Design the upper cover for a drone's nose. It keeps rain, spray and fingers off the sensor shelf and its wiring. 20,000 a year.

Datum: the shelf's top face, on the radar's axis. M4 threads in the shelf lie 140 mm to each side, at 20 and 68 mm behind the datum.

The radar's pedestal passes through you. In plan it is a 100 mm circle round the datum, a duct 84 mm wide to 80 mm behind, and air louvres 180 mm wide from 2 to 58 mm behind. The louvres slope up from 20 mm above the shelf at their front to 51 mm, and between each of them and the duct the pedestal is only 16 mm high. The louvres must stay open. The lower cover's rim lies in a plane that rises 0.13 mm per mm toward the rear and passes 18.4 mm below the shelf's top, 72 mm ahead of the datum. It is 156 mm wide at the tip, 62 mm ahead of the datum, and widens to 246 mm at 4 mm ahead, where the cheeks step out to 340 mm. The tank's front stands 120 mm behind the datum.

Loads are only downwash and careless hands. Electronics underneath mean it must not feed a fire.

A thin, light hood with an exact rim suits injection moulding. PC-ABS V0 is tough and self-extinguishing. The wall is 2 mm.

The shape is made of flat facets with 9 mm rounded edges, which stiffen the thin shell and shed water. It slopes up toward the rear and stops 4 mm short of the tank. The parting follows the sloping rim, so the hood meets the lower cover's cheeks along one plane with a 0.4 mm gap. Ahead of the cheeks its edge stands outside the rim, because the shelf's front corners reach out past the rim too. By itself the hood leaves the underside open there, 12 mm wide at the tip and up to 48 mm in front of the cheeks, which lets in fingers and spray. The lower cover's designer is therefore asked for a flat 2 mm plate of PC-ABS V0, welded on flush with the rim and reaching out to the hood's edge: 180 mm wide at its front, 75 mm ahead of the datum, and 346 mm wide from 25 mm ahead back to the cheeks. The hood's edge keeps to the one plane there too, and closes on the plate with the same 0.4 mm gap. The lower cover doesn't have this plate yet, and must get it before the hood is made.

One opening follows the pedestal's whole outline, 0.8 to 1.3 mm outside it. The louvres stay free, and the cover lifts off without touching the radar. But the pedestal doesn't fill the opening. Between the duct and each louvre a plain opening would leave a hole 13 mm wide and 21 mm high that leads back under the roof, and ahead of each louvre a slot 6 mm high, so fingers and rain would get in. A 2 mm skirt therefore hangs from the opening's edge, from the circle along each louvre's front, side and back and on across the hole to the duct. It ends 14 mm above the shelf, 2 mm below the pedestal's top between duct and louvres, and has 1 degree of draft. What still trickles down the pedestal then meets only encapsulated boards with sealed plugs.

The screws can't hold at the roof, which lies well above the shelf. Four tapered wells therefore reach down to the shelf and end in 2 mm floors. The screws clamp those floors on metal, and the thin roof isn't bent. The wells have 2 degrees of draft and rounded roots. The rim's plane runs through the floors of the two rear wells. A cut along it would take a wedge off them, 0.2 mm at the screw and 1.1 mm at the rear edge, and each floor would stand partly clear of the shelf and bend under its screw. The wells are therefore left out of that cut, so that all four floors are 2 mm thick and lie flat on the shelf.

The part in build123d (millimetres):

```python
"""Top cover, in the drone's coordinates: the brief's datum lies at (0, -428, 526), the nose points to -y and z is up."""

import math
from functools import cache
from build123d import *

DRAFT = 1
CORNER_R = 1.2
SIDES = (1, -1)
X, Y, Z = Vector(1, 0, 0), Vector(0, 1, 0), Vector(0, 0, 1)
COVER_WALL = 2
SHELF_Z = 523
SHELF_T = 3
TOP_COVER_SCREWS = [(s * x, y) for s in SIDES for x, y in ((140, -408), (140, -360))]
RADAR_Y = -428
NOSE_SEAM = Plane((0, -500, 508), X, (0, -0.13, 1))
HOOD_BACK = Plane((0, -312, SHELF_Z), X, (0, -1, -0.04))
HOOD_LIP = -503.4
HOOD = [((0, -504, 508), (0, -1, 0.6)), ((0, -480, 544), (0, -0.19, 1)), ((171, 0, SHELF_Z), (1, 0, 0.3)), ((88, -504, 508), (0.55, -1, 0.6)),
        ((0, -250, 0), (0, 1, 0)), ((0, 0, 480), (0, 0, -1))]
UP = (Align.CENTER, Align.CENTER, Align.MIN)
CUT, COMMON = Mode.SUBTRACT, Mode.INTERSECT


def tan(angle):
    return math.tan(math.radians(angle))


def aimed(point, direction):
    return Plane(point, z_dir=direction).location


SHELF_TOP = SHELF_Z + SHELF_T
SKIRT_END = SHELF_TOP + 14  # 2 below the pedestal's top between duct and louvres
OPENING = 0.8 + (580 - SKIRT_END) * tan(DRAFT)  # room round the pedestal at z = 580; it narrows to 0.8 at the skirt's end


def block(xs, ys, zs, mode=Mode.ADD):
    with Locations(tuple(sum(span) / 2 for span in (xs, ys, zs))):
        Box(*(abs(b - a) for a, b in (xs, ys, zs)), mode=mode)


def posts(spots, d, z0, z1, mode=Mode.ADD, draft=DRAFT):
    """Bosses or cored holes, d across at z0, that narrow toward z1."""
    height = abs(z1 - z0)
    with Locations(*[aimed((x, y, z0), Z * (z1 - z0)) for x, y in spots]):
        Cone(d / 2, d / 2 - height * tan(draft), height, align=UP, mode=mode)


def oblong(w, h, r, plane=Plane.XY):
    with BuildSketch(plane) as sketch:
        RectangleRounded(w, h, r)
    return sketch.sketch


def pad(w, h, r, z0, z1, x=0, y=0):
    """A block, w by h at z0, that narrows toward z1."""
    with BuildPart(mode=Mode.PRIVATE) as one:
        extrude(oblong(w, h, r, Plane((0, 0, 0), X, Z * (z1 - z0))), abs(z1 - z0), taper=DRAFT)
    with Locations((x, y, z0)):
        add(one.part)


def edges_at(builder, height, axis=Axis.Z):
    """The edges that lie flat at a height along an axis."""
    return builder.edges().filter_by(lambda edge: all(abs((edge @ t).dot(axis.direction) - height) < 0.01 for t in (0, 0.4, 1)))


def faceted(facets, inset, radius):
    """A block trimmed by each facet and its mirror image, with all edges rounded."""
    with BuildPart() as body:
        block((-400, 400), (-700, 400), (100, 900))
        for (x, y, z), (u, v, w) in facets:
            for side in SIDES if u else SIDES[:1]:
                split(bisect_by=Plane((side * x, y, z), z_dir=(side * u, v, w)).offset(-inset), keep=Keep.BOTTOM)
        fillet(body.edges(), radius - inset)
    return body.part


@cache
def hood_body(inset):
    return faceted(HOOD, inset, 9)


def louvre_block(grow, end):
    """A block round both louvres, so far outside them at z = 580, down to its end."""
    pad(180 + 2 * grow, 56 + 2 * grow, 5 + grow, 580, end, 0, RADAR_Y + 30)


def pedestal_room():
    """What the pedestal takes out of the hood: its cone, the duct behind it and both louvres."""
    low = SHELF_Z + 8
    with BuildPart() as room:
        posts([(0, RADAR_Y)], 100 + 2 * OPENING, 580, low)
        pad(84 + 2 * OPENING, 80 + 2 * OPENING, 5 + OPENING, 580, low, 0, RADAR_Y + 40)
        louvre_block(OPENING, low)
    return room.part


with BuildPart() as cover:
    add(hood_body(0))
    add(hood_body(COVER_WALL), mode=CUT)
    split(bisect_by=NOSE_SEAM)  # before the wells, whose floors stay whole
    with BuildPart():
        posts(TOP_COVER_SCREWS, 17, 580, SHELF_TOP, draft=2)
        louvre_block(OPENING + COVER_WALL, SKIRT_END)  # the pedestal's room leaves a skirt of it
        add(hood_body(COVER_WALL / 2), mode=COMMON)
    fillet(cover.edges(Select.NEW), CORNER_R)
    split(bisect_by=HOOD_BACK)
    split(bisect_by=Plane((0, HOOD_LIP, 0), z_dir=Y))
    posts(TOP_COVER_SCREWS, 13, 580, SHELF_TOP + COVER_WALL, CUT, draft=2)
    fillet(edges_at(cover, SHELF_TOP + COVER_WALL), CORNER_R)
    posts(TOP_COVER_SCREWS, 4.6, SHELF_TOP + COVER_WALL, SHELF_TOP, CUT)
    add(pedestal_room(), mode=CUT)

result = cover.part
```
